The base of a robot arm, between an upright carriage plate and the first joint, whose axis is horizontal. Datum: the plate's face and that axis.

At the plate: four M6 threads on a 110 mm circle, and two 6 mm dowels standing 5 mm out on the same circle, whose distance varies by ±0.04 mm. Cables come through a 56 mm hole.

At the joint: the output hub's bearing ring, 35 to 43 mm in diameter, to be clamped at 80.5 mm, and the hub's 16 mm pilot and eight M5 screws on a 24 mm circle, put in from your side. A bearing collar, 55 to 64 mm in diameter, turns with the joint's housing and comes within 79 mm of the plate. A lip seal runs on 70 mm diameter, from 83 to 88 mm. The joint's housing, 90 mm across, starts at 81.5 mm.

Two service sockets underneath, in a box screwed to the pedestal, need a cable opening and two M3 threads, 57 and 69 mm from the plate. Loads: about 70 Nm bending at the hub and 80 Nm peak torque. 100 a year.

Nearly every face is round about one axis, so the pedestal is turned from 6061 bar in two chuckings, which keeps both ends true. Dowel seats and counterbores are milled.

The foot is a flange 128 mm across and 10 mm thick. With 6 kN a screw, friction holds 4 x 6 x 0.15 x 55 = 198 Nm against 80. One dowel enters a round hole, the other a slot pointing at it, which takes up the scatter. A 90 mm barrel with a 4 mm wall leads to the joint and leaves an 82 mm bore for cables and for tightening the hub's screws.

A raised seat, 41 mm across, presses on the bearing ring. Round it a groove, 64.8 mm across, clears the turning collar by 0.4 mm at its rim and 0.5 mm at its face. Behind, a 36 mm recess takes the screw heads. The neck between groove and recess, 4.7 mm thick, carries the whole arm, so its corners have radii of 5 and 1.5 mm. I estimate under 100 MPa there, to be tested.

The part in build123d (millimetres):

```python
"""Pedestal. z points from the plate to the joint, with the plate's face at z = -81; y points down."""

import math
from types import SimpleNamespace
from build123d import *

Y = Vector(0, 1, 0)
Z = Vector(0, 0, 1)
CUT = Mode.SUBTRACT
PITCH = {2: 0.4, 2.5: 0.45, 3: 0.5, 4: 0.7, 5: 0.8, 6: 1, 8: 1}  # ISO 261 coarse; M8 is fine, for sockets
CLEAR = {2: 2.4, 2.5: 2.9, 3: 3.4, 4: 4.5, 5: 5.5, 6: 6.6, 8: 9}  # ISO 273 medium
SPOT = {2: 4.2, 3: 6, 4: 8, 5: 9.5, 6: 11}  # counterbores
LEAD = 0.5  # lead-in chamfers
DOWEL_PLAY, DOWEL_TRAVEL = 0.04, 1  # the slot for a dowel that only clocks: its width over the pin, held to half of that each way, and its length over its width


def sin(a): return math.sin(math.radians(a))


def cos(a): return math.cos(math.radians(a))


def tan(a): return math.tan(math.radians(a))


def around(r, z, angles): return [(r * cos(a), r * sin(a), z) for a in angles]


def evenly(count, first=0): return [first + 360 * k / count for k in range(count)]


BOARD_T = 1.6
SHOULDER = 140
BASE_FLANGE_D, BASE_FLANGE_T, BASE_CIRCLE = 128, 10, 110
SPIGOT = 9
GEAR_Z = 8
BOSS_BORE = 16
BOSS_CIRCLE = 24
BOSS_SCREWS = evenly(8, 22.5)
CROSS_Z = -0.5
CROSS_SHOULDER = 41
HEADS_D = 36
HEADS_Z = -3.8
RELIEF_R = 32.4
RELIEF_Z = -2.5
NECK_R, HEADS_R, RELIEF_DEEP = 5, 1.5, CROSS_Z - RELIEF_Z  # the arm hangs on the neck between relief and heads' recess, so both its corners are rounded
NECK_ANGLE = math.degrees(math.acos(1 - RELIEF_DEEP / NECK_R))
BRAKE_FLANGE = 3
SPACER_L = 6
RING_GAP = 0.7
RING_LIP = 0.6
RING_HUB = 4.8


class Module(SimpleNamespace):
    """One size of joint. z runs from the output seam to the cap, and the branch points along +x."""
    __hash__ = object.__hash__

    def __init__(self, **sizes):
        super().__init__(**sizes)
        self.bore = self.r - 5  # reducer seat and spigot
        self.land = self.r - 10  # seal land
        self.gear_end = GEAR_Z + self.gear_l
        self.ledge = self.plate_z + 7
        self.stator_z = self.gear_end + 10
        self.motor_end = self.stator_z + self.stator_l + 2
        self.brake_z = self.motor_end + 6
        self.reader_z = self.brake_z + BRAKE_FLANGE + self.post_l
        self.driver_z = self.reader_z + BOARD_T + SPACER_L
        self.shaft_end, self.tube_end = self.reader_z - RING_GAP - RING_LIP, self.reader_z + BOARD_T + RING_GAP + RING_HUB - RING_LIP
        self.lead_r, self.fixed_r, self.cap_r = self.stator_d / 2 - 3.3, self.r - 8, self.r - 3.7
        self.tube_screws, self.fixed_screws = (evenly(n, 180 / n) for n in (self.tube_count, self.fixed_count))
        self.tube_z = self.face_z + 1
        if self.hat:
            self.race, self.recess, self.output_r, self.output_screws = self.ring + 0.5, self.r - 12.8, self.ring - 3, evenly(self.output_count, 180 / self.output_count)


LARGE = Module(name="Large", r=45, length=115, branch_z=59, branch=52, tube=62, tube_wall=2, tube_r=37.5, tube_count=12,
               gear_l=32, plate_z=44, wave_z=26.5, face_z=CROSS_Z - 3, fixed_count=12, stator_d=60, stator_l=20, rotor_d=33, post_l=15, spigot_wall=6,
               hat=False, size=20, ratio=120, cup=25.5, brake_d=48, disc_d=37, mark=-1)
PEDESTAL_L = SHOULDER - LARGE.branch_z
SOCKET_ZS = (-58, -40)
BOX_SCREW_ZS = (-24, -12)


def outline(corners):
    """A closed sketch through corners (x, y) or (x, y, radius)."""
    at, runs = [Vector(c[0], c[1]) for c in corners], []
    for k, corner in enumerate(corners):
        here, radius = at[k], corner[2] if len(corner) > 2 else 0
        if not radius:
            runs.append([here])
            continue
        back, on = (at[k - 1] - here).normalized(), (at[(k + 1) % len(at)] - here).normalized()
        half = back.get_angle(on) / 2
        runs.append([here + back * (radius / tan(half)), here + (back + on).normalized() * (radius / sin(half) - radius), here + on * (radius / tan(half))])
    edges = []
    for run, following in zip(runs, runs[1:] + runs[:1]):
        if len(run) == 3:
            edges.append(Edge.make_three_point_arc(*run))
        if (following[0] - run[-1]).length > 1e-6:
            edges.append(Edge.make_line(run[-1], following[0]))
    return Face(Wire(edges))


def rect(x0, x1, y0, y1, r=0):
    return outline([(x0, y0, r), (x1, y0, r), (x1, y1, r), (x0, y1, r)])


def pull(sketch, plane, start, end, mode=Mode.ADD):
    extrude(plane.offset(start) * sketch, amount=end - start, dir=plane.z_dir, mode=mode)


def turned(corners, mode=Mode.ADD, place=Location()):
    """Revolves corners (r, z) about z. A third number is a fillet's radius or, if negative, a chamfer."""
    run = []
    for k, c in enumerate(corners):
        if len(c) > 2 and c[2] < 0:
            here = Vector(c[0], c[1])
            run += [tuple(here - (Vector(n[0], n[1]) - here).normalized() * c[2])[:2] for n in (corners[k - 1], corners[(k + 1) % len(corners)])]
        else:
            run.append(c)
    add(place * Solid.revolve(Plane.XZ * outline(run), 360, Axis.Z), mode=mode)


def aim(at, way):
    """The place whose z axis points along way."""
    return Plane(tuple(at), z_dir=tuple(way)).location


def sink_tool(spots, way, corners):
    tool = Solid.revolve(Plane.XZ * outline(corners), 360, Axis.Z)
    add([aim(spot, way) * tool for spot in spots], mode=CUT)


def drilled(spots, way, d, depth, head=0, sink=0, blind=False, reamed=False):
    """Holes that are entered from the side way. head and sink: a counterbore; head alone: a countersink."""
    r = d / 2
    if sink:
        mouth = [(0, 0), (head / 2, 0), (head / 2, -sink), (r, -sink)]
    elif head:
        mouth = [(0, 1), (head / 2, 1), (head / 2, 0), (r, r - head / 2)]
    else:
        mouth = [(0, 0), (r, 0)]
    sink_tool(spots, way, mouth + [(r, -depth), (0, -depth - blind * r * tan(31))])


def tapped(spots, way, m, depth, blind=False):
    """Threads at their major diameter; a blind one is drilled two pitches deeper."""
    core, end = (m - PITCH[m]) / 2, depth + 2 * PITCH[m]
    floor = [(core, -depth), (core, -end), (0, -end - core * tan(31))] if blind else [(0, -depth)]
    sink_tool(spots, way, [(0, 0), (m / 2, 0), (m / 2, -depth)] + floor)


def slotted(spot, way, toward, width, depth):
    """A short slot that is entered from the side way, and points at the spot toward."""
    r, end = width / 2, (width + DOWEL_TRAVEL) / 2
    pull(rect(-end, end, -r, r, r), Plane(spot, x_dir=Vector(toward) - Vector(spot), z_dir=way), -depth, 0, CUT)


def dowel_seats(spots, way, d, depth, blind=False):
    """For two dowels that stand in the mating piece: a reamed hole locates, and a slot clocks."""
    hole, slot = spots
    drilled([hole], way, d, depth, blind=blind, reamed=True)
    slotted(slot, way, hole, d + DOWEL_PLAY, depth)


def cup_face():
    """Corners of the end that meets a large reducer: seal land, room for the bearing collar, seat on hub and inner ring, room for the screws' heads."""
    land, seat, bore, heads = LARGE.land, CROSS_SHOULDER / 2, BOSS_BORE / 2, HEADS_D / 2
    return [(land, 0), (land, GEAR_Z, -0.8), (RELIEF_R, GEAR_Z, -0.3), (RELIEF_R, RELIEF_Z), (seat + RELIEF_DEEP / tan(NECK_ANGLE), RELIEF_Z, NECK_R), (seat, CROSS_Z),
            (bore, CROSS_Z, -0.3), (bore, HEADS_Z), (heads, HEADS_Z, HEADS_R), (heads, -SPIGOT, -LEAD)]


def boss_holes(top, depth):
    drilled(around(BOSS_CIRCLE / 2, top, BOSS_SCREWS), Z, CLEAR[5], depth)


m, seat = LARGE, -PEDESTAL_L
with BuildPart() as part:
    turned([(m.r - 4, seat, -LEAD), (BASE_FLANGE_D / 2, seat, -LEAD), (BASE_FLANGE_D / 2, seat + BASE_FLANGE_T, -1), (m.r, seat + BASE_FLANGE_T, 3), (m.r, 0, -0.3), *cup_face(), (m.r - 4, -SPIGOT, 1)])
    boss_holes(CROSS_Z, CROSS_Z - HEADS_Z)
    drilled(around(BASE_CIRCLE / 2, seat + BASE_FLANGE_T, evenly(4, 45)), Z, CLEAR[6], BASE_FLANGE_T, head=SPOT[6], sink=5)
    dowel_seats(around(BASE_CIRCLE / 2, seat, (90, 270)), -Z, 6, 6, blind=True)
    drilled([(0, m.r, sum(SOCKET_ZS) / 2)], Y, 16, 6)
    tapped([(0, m.r, z) for z in BOX_SCREW_ZS], Y, 3, 4.5)

result = part.part
```
